A toy car grips the inside of a tube by pushing a hinged arm against the opposite wall. This spring drives the arm. Datum: the hinge axis, X forward, Z up, in mm, arm raised.
- It sits on a 1.5 diameter hinge pin, between arm cheeks 2.95 apart.
- Fixed side: a ramp under the roof, from (2.7, 1.9) to (5.7, 2.4).
- Moving side: the underside of the arm's web, from (−1.4, 2.2) to (−7.2, 2.7).
- The arm folds 21 degrees, tip downward.
- Torque: at least 25 N mm when folded 9 degrees, and no more than 40 N mm fully folded.
- It must lie slack while the pin is fitted; the roof winds it later.
- Indoor use, no corrosion allowed, 100,000 a year.

A torsion spring on the hinge pin fits between the cheeks and needs no anchors: each leg simply bears on its surface.

Wire of 0.7 mm, coiled to 5 mm mean diameter with just under three turns, is 2.88 mm wide and fits the 2.95 mm gap. With the legs' own bending it comes to about 0.78 N mm a degree. Free, the legs stand 27 degrees closer together than fitted. That gives 21 N mm with the arm raised, 28 at 9 degrees and 37 fully folded, inside both limits.

Bending stress at full fold is 32 x 37 / (3.14 x 0.7³), about 1,100 MPa. Hard-drawn 301 stainless wire carries that, and it needs no plating.

The coil is much wider than the pin. The legs push it down, so it hangs on the pin by the top of its bore, and the cheeks keep it in line. Both legs are straight, so the part needs coiling and no further bends.

CAD program (CadQuery, mm):

```python
"""Arm spring.

The legs' points are reckoned in the car's side view, with the hinge at (44, 7.4). The solid has its own frame: its origin is on
the coil's axis, 1.4 under the hinge, level with the fixed leg; Z runs along the hinge pin to the car's right, and X points to the fixed leg's root.
"""

import math
import cadquery as cq

WALL = 1.2
ROOF = 11
CEILING = ROOF - WALL
HINGE = (44, 7.4)
HINGE_PIN_D = 1.5
WEB_UNDER = [(20.8, 20.8), (27.2, 18.3, 9), (34.3, 12.8), (36.8, 10.1), (42.6, 9.6)]
WIRE_D = 0.7
COIL_R = 2.5
COIL_PITCH = 0.74
COILS = 3
FIXED_LEG_X = 49.7
ARM_LEG_REACH = 5.2


def turned(point, angle):
    c, s = math.cos(math.radians(angle)), math.sin(math.radians(angle))
    return point[0] * c - point[1] * s, point[0] * s + point[1] * c


def from_hinge(x, z, angle=0):
    dx, dz = turned((x, z), angle)
    return HINGE[0] + dx, HINGE[1] + dz


COIL = from_hinge(0, (HINGE_PIN_D + WIRE_D) / 2 - COIL_R)


def coil_tangent(point, hand):
    """The angle about the coil at which a straight leg through that point meets it."""
    dx, dz = point[0] - COIL[0], point[1] - COIL[1]
    return math.degrees(math.atan2(dz, dx) + hand * math.acos(COIL_R / math.hypot(dx, dz)))


WEB_WAY = (cq.Vector(WEB_UNDER[-2]) - cq.Vector(WEB_UNDER[-1])).normalized()
ARM_LEG_TIP = cq.Vector(WEB_UNDER[-1]) + WEB_WAY * ARM_LEG_REACH + cq.Vector(-WEB_WAY.y, WEB_WAY.x) * (WIRE_D / 2)
FIXED_LEG_TIP = cq.Vector(FIXED_LEG_X, CEILING - WIRE_D / 2)
COIL_START = coil_tangent((FIXED_LEG_TIP.x, FIXED_LEG_TIP.y), 1)
COIL_END = coil_tangent((ARM_LEG_TIP.x, ARM_LEG_TIP.y), -1)
COIL_ANGLE = 360 * COILS + COIL_END - COIL_START
COIL_LONG = COIL_PITCH * COIL_ANGLE / 360
FIXED_LEG, ARM_LEG = (math.sqrt((tip - cq.Vector(COIL)).Length ** 2 - COIL_R ** 2) for tip in (FIXED_LEG_TIP, ARM_LEG_TIP))
SPRING_TIPS = [(COIL_R, -FIXED_LEG, 0), (*turned((COIL_R, ARM_LEG), COIL_ANGLE), COIL_LONG)]

# Torsion spring about Z, as fitted with the arm raised; free, its legs stand 27 degrees closer together
coil = cq.Wire.makeHelix(COIL_PITCH, COIL_LONG, COIL_R)
spring = (
    cq.Workplane(cq.Plane(origin=(COIL_R, 0, 0), xDir=(1, 0, 0), normal=(0, 2 * math.pi * COIL_R, COIL_PITCH)))
    .circle(WIRE_D / 2)
    .sweep(cq.Workplane(obj=coil), isFrenet=True)
)
for end, tip in zip((coil.startPoint(), coil.endPoint()), SPRING_TIPS):
    leg = cq.Vector(tip) - end
    way = leg.normalized()
    spring = spring.union(
        cq.Workplane(cq.Plane(origin=end - way * 0.1, normal=way))
        .circle(WIRE_D / 2 - 0.01)
        .extrude(leg.Length + 0.1)
    )

result = spring
```
